A steel profile rail, 23 mm wide and 22 mm high, slides through a fixed block, and this part on its tail limits how far it comes out. It must clamp anywhere along the rail with a hex key, without holes in the rail for it. An M5 cap screw sits in the rail's underside, 8.25 mm from the tail end. Its head, 8.5 mm across and 5 mm high, stands right behind the part at full stroke, so that the rail cannot leave the block. A rubber ring of 28 mm bore and 7 mm cord sits on the rail in front of it and needs a flat face behind; a hard pull brings about 1.6 kN along the rail. Past the rail's upper side runs a fixed bar, 36 mm above the rail's underside, which the part has to clear. Yearly quantity is 150.

Friction has to hold 1.6 kN wherever the part is set, as it may have no holes of its own in the rail. Two M6 set screws at right angles press the rail into a corner of the window. At 4.5 N m each pushes with 3.75 kN and grips on two faces: 2 x 2 x 3.75 x 0.12 = 1.8 kN. That counts on a rail wiped dry, and the margin is thin, so it needs a test. If the part slips all the same, the head of the screw at the tail catches it.

The body is turned from bar, 40 mm across and 10 mm thick, which backs the rubber ring past the middle of its cord and passes the fixed bar with about 5 mm to spare. The window is milled 23.5 x 22.5 mm with 2 mm corners.

The screws decide the alloy. Each side is a short beam with only 4 mm of thickness left beside the thread, and 3.75 kN bends it to about 230 MPa. That is almost the yield of 6061-T6, so I use 7075-T6, which has about twice the strength. The threads are 8 mm long or more, enough for the whole screw.

CAD program (CadQuery, mm):

```python
"""Rail stop. Z = 0 is the face that backs the buffer ring.

X = 0, Y = 0 is the middle of the window. +Y points to the rail's upper side; the clamped rail's underside lies at Y = -10.75.
"""

import cadquery as cq

COLLAR_EDGE = 1
RAIL_W = 23
RAIL_H = 22
STOP_D = 40
STOP_T = 10
WINDOW_PLAY, WINDOW_R = 0.5, 2


def plain_hole(plane, d, depth):
    """A flat-ended hole from the middle of the window out along the plane's normal."""
    return cq.Workplane(plane, origin=(0, 0, -STOP_T / 2)).circle(d / 2).extrude(depth)


stop = (
    cq.Workplane("XY")
    .circle(STOP_D / 2)
    .extrude(-STOP_T)
    .faces("<Z")
    .edges()
    .chamfer(COLLAR_EDGE)
)

window = (
    cq.Workplane("XY")
    .rect(RAIL_W + WINDOW_PLAY, RAIL_H + WINDOW_PLAY)
    .extrude(-STOP_T)
    .edges("|Z")
    .fillet(WINDOW_R)
)

stop = (
    stop.cut(window)
    .cut(plain_hole("XZ", 6, STOP_D))
    .cut(plain_hole("YZ", 6, STOP_D))
)

result = stop
```
